- Job: closes the rear end of a travelling carriage, carrying two end buffers and a limit switch.
- Datum: centre of the carriage plate's rear edge, at its top face. The plate is 1,050 mm wide; a cross wall stands 220 mm in front of the edge.
- Buffers: two, at 290 mm left and right. Each has a steel back plate 170 x 68 x 6 mm, its lower edge 25 mm below the datum, with two M12 screws 140 mm apart and 30 mm above the datum.
- Limit switch: its base must stand 50 mm above the datum, or its plunger misses the track's dogs. Two M6 screws, 60 mm apart, centred 470 mm to the right, seen from the carriage's front, and 50 mm in from the edge.
- Load: about 16 kN on each buffer when 5.5 t runs into the stops at 0.3 m/s under drive.
- It becomes part of the welded carriage. 20 a year.

The switch fixes the top at 50 mm above the carriage plate, and the buffer screws need solid metal behind them. One 50 mm plate does both, so I cut it from S355, the carriage's own steel, and weld it on. A folded or ribbed box would need separate threaded blocks.

It fills the space between cross wall and rear edge: 1,050 x 220 mm. Buffer force goes straight into the rear faces of this piece and the carriage plate, about 1.4 MPa under each back plate, so the screws only hold the buffers on.

The four M12 threads are 25 mm deep and lie 20 mm below the top face. That leaves 14 mm of steel over each thread. Two M6 threads, 15 mm deep, take the switch. All holes are blind and can be drilled before welding.

The rear and end faces are flush with the carriage plate's, so on a square edge a fillet would find no ledge, and a bead at the rear would hold the buffers' back plates off. The lower edge therefore has a bevel of 8 mm at 45° along the rear and both ends, which the welds fill; the rear weld is ground flush before the buffers go on.

The model, in build123d:

```python
"""Rear deck. The origin is on the floor under the carriage's middle; the brief's datum lies at (0, 780, 215), with x to the right, y to the rear and z up."""

import math
from build123d import *

def grid(us, vs):
    return [(u, v) for v in vs for u in us]


def row(count, pitch, centre=0):
    return [centre + (k - (count - 1) / 2) * pitch for k in range(count)]


PITCH = {3: 0.5, 4: 0.7, 5: 0.8, 6: 1, 8: 1.25, 10: 1.5, 12: 1.75, 16: 2}
RESIN = 2.5
RAIL_PITCH = 105
GUIDE_H = 70
SECTION = 38 * RAIL_PITCH
SLEEPER = (1440, 120, 15)
BEAM_H = 80
BEAM_TOP = SLEEPER[2] + BEAM_H
RAIL_PAD = (90, SECTION / 2, 20)
RAIL_Z = BEAM_TOP + RAIL_PAD[2] + RESIN
CAR_W = 1050
CAR_L = 1560
CAR_T = 25
CAR_Z = RAIL_Z + GUIDE_H + RESIN
CAR_TOP = CAR_Z + CAR_T
BOX_L = 1120
DECK_T = 50
WELD_BEVEL = 8  # room for the welds to the carriage plate, whose faces are flush with the deck's
BUFFER_X = 290
BUFFER_Z = 190
BUFFER_HOLES = grid((-70, 70), (55,))
LIMIT_SWITCH = (470, 730)


def point(axis, at, level):
    return Vector({"X": (level, *at), "Y": (at[0], level, at[1]), "Z": (*at, level)}[axis])


def across(axis, level):
    return {"X": Plane.YZ.offset(level), "Y": Plane.XZ.offset(-level), "Z": Plane.XY.offset(level)}[axis]


def spot(way, at=(0, 0), level=0, turn=0):
    """A place whose z points along a way such as "-Y"."""
    along = point(way[1], (0, 0), 1 if way[0] == "+" else -1)
    return Location(Plane(point(way[1], at, level), (0, 1, 0) if way[1] == "X" else (1, 0, 0), along)) * Rot(0, 0, turn)


def outline(*points):
    """A flat face through points; a third number rounds that corner."""
    face = Face(Wire.make_polygon([p[:2] for p in points]))
    for u, v, radius in (p for p in points if len(p) > 2 and p[2]):
        face = face.fillet_2d(radius, [face.vertices().sort_by_distance((u, v, 0))[0]])
    return face if face.normal_at().Z > 0 else -face


def oblong(u0, u1, v0, v1, radius=0):
    return outline((u0, v0, radius), (u1, v0, radius), (u1, v1, radius), (u0, v1, radius))


def slab(face, a, b, axis="Z", draft=0):
    """A face drawn from a to b; with draft it narrows toward b."""
    placed, way = across(axis, a) * face, point(axis, (0, 0), b - a)
    if not draft:
        return Solid.extrude(placed, way)
    return Solid.extrude_taper(placed if placed.normal_at().dot(way) > 0 else -placed, way, draft)


def prism(face, a, b, axis="Z", draft=0, mode=Mode.ADD):
    add(slab(face, a, b, axis, draft), mode=mode)


def block(x0, x1, y0, y1, z0, z1, mode=Mode.ADD):
    prism(oblong(x0, x1, y0, y1), z0, z1, mode=mode)


def turned(profile, at=((0, 0),), axis="Z", mode=Mode.ADD):
    """A profile of (radius, level) revolved about the axis."""
    solid = Solid.revolve(Plane.XZ * outline(*profile), 360, Axis.Z)
    add([spot("+" + axis, p) * solid for p in at], mode=mode)


def tapped(size, mouth, end, at=((0, 0),), axis="Z"):
    """A blind thread, drilled two pitches deeper."""
    core, floor = (size - PITCH[size]) / 2, end + math.copysign(2 * PITCH[size], end - mouth)
    turned([(0, mouth), (size / 2, mouth), (size / 2, end), (core, end), (core, floor), (0, floor)], at, axis, Mode.SUBTRACT)


def shifted(points, by):
    return [(u + by[0], v + by[1]) for u, v in points]


with BuildPart() as part:
    block(-CAR_W / 2, CAR_W / 2, BOX_L / 2, CAR_L / 2, CAR_TOP, CAR_TOP + DECK_T)
    chamfer(part.edges().group_by(Axis.Z)[0].sort_by(Axis.Y)[1:], WELD_BEVEL)  # all lower edges but the one at the cross wall; the rear weld is ground flush
    tapped(12, CAR_L / 2, CAR_L / 2 - 25, [p for x in (-BUFFER_X, BUFFER_X) for p in shifted(BUFFER_HOLES, (x, BUFFER_Z))], "Y")
    tapped(6, CAR_TOP + DECK_T, CAR_TOP + DECK_T - 15, grid(row(2, 60, LIMIT_SWITCH[0]), (LIMIT_SWITCH[1],)))

result = part.part
```
